On a robot's leg, a 7 mm pivot shaft runs forward from a servo box and must be held at both ends of the 12 mm barrel that it carries, which lies 24 to 74.5 mm ahead of the box. The beam bridges that barrel: it holds an 8 mm bush on the shaft's axis just behind the barrel, ahead of a 15 mm coupling that fills the first 12 mm, and offers a face 75 mm ahead, with M3 threads 14 and 22 mm above the axis, for a cheek with the second bush. The box gives a face 26 mm wide from 9.6 to 38 mm above the axis, with M3 threads at ±9 mm, 18 and 30 mm up, and 3 mm dowels on the middle, 14 and 32 mm up. Each bush takes about 75 N in any direction, wet; ten beams a year.

The beam is a cantilever that must keep the pivot shaft in line with the servo box. Two dowels in the box's face set that, not the screws. It is milled from one piece of 6061-T6.

Its underside runs 9.6 mm above the axis, which clears the barrel by 3.6 mm. A lug reaches down behind the barrel for the rear bush. The beam is 11.6 mm wide because the four box screws stand at ±9 mm: their 6 mm counterbores then pass just outside its flanks, and a straight key reaches every head. Only the last 14 mm flare out to the box's 26 mm, ending in a 5 mm flange.

The depth grows from 18 mm at the front to 28 mm at the flange, as the bending does. Sideways, its weak direction, 75 N at the front bush gives 75 × 64 / 597 mm³ = 8 MPa where the flare begins, so strength is no worry.

CAD program (CadQuery, mm):

```python
"""Arm beam.

The pivot shaft's axis is the Y axis. Y runs rearward and Z up; the servo box's face lies at y = 129, so what is ahead of the box has a smaller y.
"""

import cadquery as cq

PITCH = {2.5: 0.45, 3: 0.5, 4: 0.7, 5: 0.8, 8: 1, 10: 0.75, 12: 1, 14: 1, 16: 1, 22: 1}
CLEAR = {2.5: 2.9, 3: 3.4, 4: 4.5, 5: 5.5}
COUNTERBORE = {2.5: 5, 3: 6, 4: 7.5, 5: 9}
LEAD_IN = 0.3
SLIP = 0.02
DOWEL_D = 3
FLANGE_T = 0.5
FLOAT = 0.05
SEAT = FLANGE_T + FLOAT
BUSHES = {"tip": (4, 5.5, 4, 9.5, 0.75), "hub": (10, 12, 7, 18, 1), "elbow": (5, 7, 4, 10, 1),
          "inner": (6, 7, 6, 11, 0.5), "outer": (7, 8, 6, 11.5, 0.5)}  # bore, outside, length, flange, its thickness
BOX_W = 26
PAD_Y = 129
PAD_Z = 9.6
BEAM_W, BEAM_Y, BEAM_TOP, BEAM_FLANGE, BEAM_FLARE = 11.6, 54, (27.6, 37.5), 5, 115
BEAM_SCREWS, BEAM_DOWELS = ((-9, 18), (9, 18), (-9, 30), (9, 30)), ((0, 14), (0, 32))
REAR_CHEEK_SCREWS = (14, 22)
BARREL_Y = (BEAM_Y + SEAT, 105)
FRONT = -1
REAR = 1


def holes(places, way, *steps, lead=0, point=False):
    """Holes that go in along a way: steps of (diameter, depth), with a lead-in and a drill's point if asked."""
    profile, top = [(0, 0), (steps[0][0] + 2 * lead, 0)], lead
    for d, depth in steps:
        profile += [(d, top), (d, depth)]
        top = depth
    profile.append((0, top + point * 0.3 * steps[-1][0]))
    outline = [(d / 2, way * depth) for d, depth in dict.fromkeys(profile)]
    tool = cq.Workplane("XY").polyline(outline).close().revolve(360, (0, 0), (0, 1)).val()
    return cq.Workplane("XY").pushPoints(places).eachpoint(lambda loc: tool.moved(loc))


def tapped(places, way, m, grip):
    """Blind tapped holes for screws that go in by grip."""
    return holes(places, way, (m, grip + 1.6 * PITCH[m]), (m - PITCH[m], grip + 3.3 * PITCH[m]), point=True)


def reamed(places, way, d, depth):
    return holes(places, way, (d, depth), (round(d, 1) - 0.2, depth + 0.6), lead=LEAD_IN, point=True)


def at_y(y, points):
    return [(x, y, z) for x, z in points]


half, flange, lug = BEAM_W / 2, PAD_Y - BEAM_FLANGE, BARREL_Y[1] + SEAT
right = [(half, BEAM_Y), (half, BEAM_FLARE), (BOX_W / 2, flange), (BOX_W / 2, PAD_Y)]

beam = (
    cq.Workplane("XY", origin=(0, 0, PAD_Z))
    .polyline(right + [(-x, y) for x, y in right[::-1]])
    .close()
    .extrude(BEAM_TOP[1] - PAD_Z)
    .edges("|Z")
    .edges(cq.selectors.BoxSelector((-half - 1, BEAM_FLARE - 1, 0), (half + 1, BEAM_FLARE + 1, BEAM_TOP[1])))
    .fillet(6.5)
)

slope = (
    cq.Workplane("YZ")
    .polyline([(BEAM_Y, BEAM_TOP[0]), (flange, BEAM_TOP[1]), (BEAM_Y, BEAM_TOP[1])])
    .close()
    .extrude(BOX_W, both=True)
)

barrel = (
    cq.Workplane("XZ", origin=(0, lug, 0))
    .circle(half)
    .extrude(lug - BEAM_FLARE)
    .union(
        cq.Workplane("XZ", origin=(0, lug, 0))
        .center(0, PAD_Z / 2)
        .rect(BEAM_W, PAD_Z)
        .extrude(lug - BEAM_FLARE)
    )
)

beam = (
    beam.cut(slope)
    .union(barrel)
    .cut(holes([(0, lug, 0)], REAR, (BUSHES["outer"][1], BEAM_FLARE - lug), lead=LEAD_IN))
    .cut(holes(at_y(lug, BEAM_SCREWS), REAR, (COUNTERBORE[3], flange - lug), (CLEAR[3], PAD_Y - lug)))
    .cut(reamed(at_y(PAD_Y, BEAM_DOWELS), FRONT, DOWEL_D + SLIP, 5))
    .cut(tapped([(0, BEAM_Y, z) for z in REAR_CHEEK_SCREWS], REAR, 3, 6.5))
)

result = beam
```
